On a telescoping light stand, one fitting joins the column's base tube to the riser that slides in it, and locks the riser at any height. Heights are from the base tube's mouth.

- Base tube: 28.6 mm outside, 0.85 mm wall. The fitting stays on it for good.
- Riser: 25.4 mm outside, within 0.05 mm. It slides and turns when free, and must hold 85 N when locked with 1 N m: 80 N on the stand's top and 5 N for the parts above this lock.
- Guides on the riser's lower end, 26.6 mm across, rise inside the base tube and must be stopped at its mouth.
- The lock is worked by a wing knob on an M5 bolt, with 31.5 mm of thread beyond its 10 mm washer.
- Another fitting lands on top when the stand is packed. Room: 20 mm above the mouth, 40 mm below.
- 10,000 a year, black.

Two grips are needed, one permanent and one worked daily, so the fitting is a sleeve with two bands. It is die cast in A380, then bored, slit and powder coated. The socket and the bore are masked, as a coat 0.08 mm thick would take 0.16 mm off their diameters, more than their play.

The 28.7 mm socket is 14.5 mm deep. Its step sits on the tube's mouth, carries the load into it and overhangs the bore by enough to stop the guides. Above it, a 25.55 mm bore gives the riser 0.15 mm of play.

A 2 mm slit runs between two pairs of ears. Just below the step, a 2 mm gap runs 140 degrees each way from the slit, so that pinching the lower band leaves the upper one free. It ends in 6 mm round holes.

The outside is set 1.5 mm towards the ears, which leaves the back of the band thinner, where it bends. The upper ears are 28 mm across, so the bolt passes right through a nut sunk in the far one.

The part in build123d (millimetres):

```python
"""Lower collar. Heights are from its underside; the base tube's mouth is at STEP_Z. The ears point along x."""

from math import radians, tan
from build123d import *

BASE_D = 28.6
MIDDLE_D = 25.4
SLIDE_PLAY, SOCKET_PLAY = 0.15, 0.1  # of a tube that slides in a casting, and of one that a collar is pinched on
EDGE = 0.5
CLEARANCE = {4: 4.5, 5: 5.5}
FLATS = {4: 7, 5: 8}
PINCH_HEAD_D = 7
POCKET_PLAY = 0.25  # of a nut or head in its pocket
NUT_SUNK, NUT_CORNER = 4, 2.5  # a knob's nut is pressed in, and bites 0.2 into its pocket's round corners
SLIT = 2
ROUND = 1
BLEND = 0.8
MOUTH = 0.3
CORE_DRAFT = 3
LOWER_COLLAR = (BASE_D, MIDDLE_D, -1)
COLLAR_H, COLLAR_BAND, STEP_Z = 30, 5, 14.5
COLLAR_SHIFT = 1.5  # of the outside from the bore: the band is thickest behind the ears
CLAMP_Z, CLAMP_OUT, CLAMP_EAR_D, CLAMP_EAR_W = 21.5, 6, 13, 28
PINCH_Z, PINCH_OUT, PINCH_EAR_D, PINCH_EAR_W = 7.5, 7.5, 11, 15
PINCH_SEAT, EAR_TIP = 4, 1  # the pinch pockets' floors from the slit's middle; more wall at the nuts' corners
GAP_END, GAP_END_D = 140, 6  # the gap between the bands ends in round holes, this angle from the slit
UP = (Align.CENTER, Align.CENTER, Align.MIN)
OUTWARD = (Align.MIN, Align.CENTER, Align.CENTER)


def facing(x, y, z, side=1):
    """The place on the +y side (1) or the -y side (-1) of a piece, looking away from it."""
    return Plane((x, side * y, z), x_dir=(1, 0, 0), z_dir=(0, side, 0)).location


def across(z, turn):
    """The place on the axis at a height, looking outward in a direction."""
    return Pos(0, 0, z) * Rot(0, 0, turn) * Rot(0, 90, 0)


def walls(prism):
    return prism.faces().sort_by(Axis.Z)[1:-1]


def inside_edges(piece):
    return piece.edges().filter_by(lambda edge: edge.is_interior)


def ear(x, z, d, width):
    """The ear on a collar's -y side, drafted from the middle of the slit."""
    with BuildPart() as half:
        with BuildSketch():
            SlotCenterToCenter(x, d)
        extrude(amount=width / 2)
        draft(walls(half), Plane.XY, CORE_DRAFT)
        fillet(half.edges().group_by(Axis.Z)[-1], ROUND)
    return facing(x / 2, 0, z, -1) * half.part


def nut_pocket(d, corner=EDGE):
    """A hexagon pocket on z = 0 that keeps a nut from turning."""
    with BuildPart() as pocket:
        with BuildSketch() as hexagon:
            RegularPolygon((FLATS[d] + POCKET_PLAY) / 2, 6, major_radius=False)
            fillet(hexagon.vertices(), corner)
        extrude(amount=2 * d)
        draft(walls(pocket), Plane.XY, -CORE_DRAFT)
    return pocket.part


def round_pocket(d):
    """A drafted seat on z = 0 for a screw's head."""
    radius = (d + POCKET_PLAY) / 2
    with BuildPart() as pocket:
        Cone(radius, radius + d * tan(radians(CORE_DRAFT)), d, align=UP)
    return pocket.part


def collar_blank(tube_d, riser_d, knob_side):
    """A collar's outside, with the pockets for its screw's head and its two nuts."""
    clamp_x, pinch_x = riser_d / 2 + CLAMP_OUT, tube_d / 2 + PINCH_OUT
    with BuildPart() as blank:
        with Locations(Pos(COLLAR_SHIFT, 0) * Rot(0, 0, 180)):
            Cone(tube_d / 2 + COLLAR_BAND, riser_d / 2 + COLLAR_BAND, COLLAR_H, align=UP)
        add(ear(clamp_x + EAR_TIP, CLAMP_Z, CLAMP_EAR_D, CLAMP_EAR_W))
        add(ear(pinch_x + EAR_TIP, PINCH_Z, PINCH_EAR_D, PINCH_EAR_W))
        split(bisect_by=Plane.XZ)
        fillet(inside_edges(blank), BLEND)
        mirror(about=Plane.XZ)
        levels = blank.edges().group_by(Axis.Z)
        fillet(levels[0] + levels[-1], ROUND)
        add([facing(clamp_x, CLAMP_EAR_W / 2 - NUT_SUNK, CLAMP_Z, -knob_side) * nut_pocket(5, NUT_CORNER),
             facing(pinch_x, PINCH_SEAT, PINCH_Z, -1) * nut_pocket(4),
             facing(pinch_x, PINCH_SEAT, PINCH_Z) * round_pocket(PINCH_HEAD_D)], mode=Mode.SUBTRACT)
    return blank.part


def collar(tube_d, riser_d, knob_side):
    """The lower band pinches the outer tube's mouth; the knob draws the upper band onto the riser."""
    socket, bore = (tube_d + SOCKET_PLAY) / 2, (riser_d + SLIDE_PLAY) / 2
    with BuildPart() as piece:
        add(collar_blank(tube_d, riser_d, knob_side))
        with Locations((0, 0, COLLAR_H)):
            CounterSinkHole(bore, bore + MOUTH, counter_sink_angle=90)
        with Locations(Rot(180, 0, 0)):  # the step seats on the outer tube and stops the riser's guides
            CounterSinkHole(socket, socket + MOUTH, STEP_Z, 90)
        with Locations(facing(riser_d / 2 + CLAMP_OUT, 0, CLAMP_Z)):
            Hole(CLEARANCE[5] / 2)
        with Locations(facing(tube_d / 2 + PINCH_OUT, 0, PINCH_Z)):
            Hole(CLEARANCE[4] / 2)
        Box(2 * tube_d, SLIT, 3 * COLLAR_H, align=OUTWARD, mode=Mode.SUBTRACT)  # the slit between the ears
        with Locations(Pos(0, 0, STEP_Z - SLIT) * Rot(0, 0, -GAP_END)):  # the gap lets each band close by itself
            Cylinder(2 * tube_d, SLIT, 2 * GAP_END, align=None, mode=Mode.SUBTRACT)
        with Locations([across(STEP_Z - GAP_END_D / 2, turn) for turn in (GAP_END, -GAP_END)]):
            Cylinder(GAP_END_D / 2, tube_d, rotation=(0, 0, 180), align=UP, mode=Mode.SUBTRACT)
    return piece.part


result = collar(*LOWER_COLLAR)
```
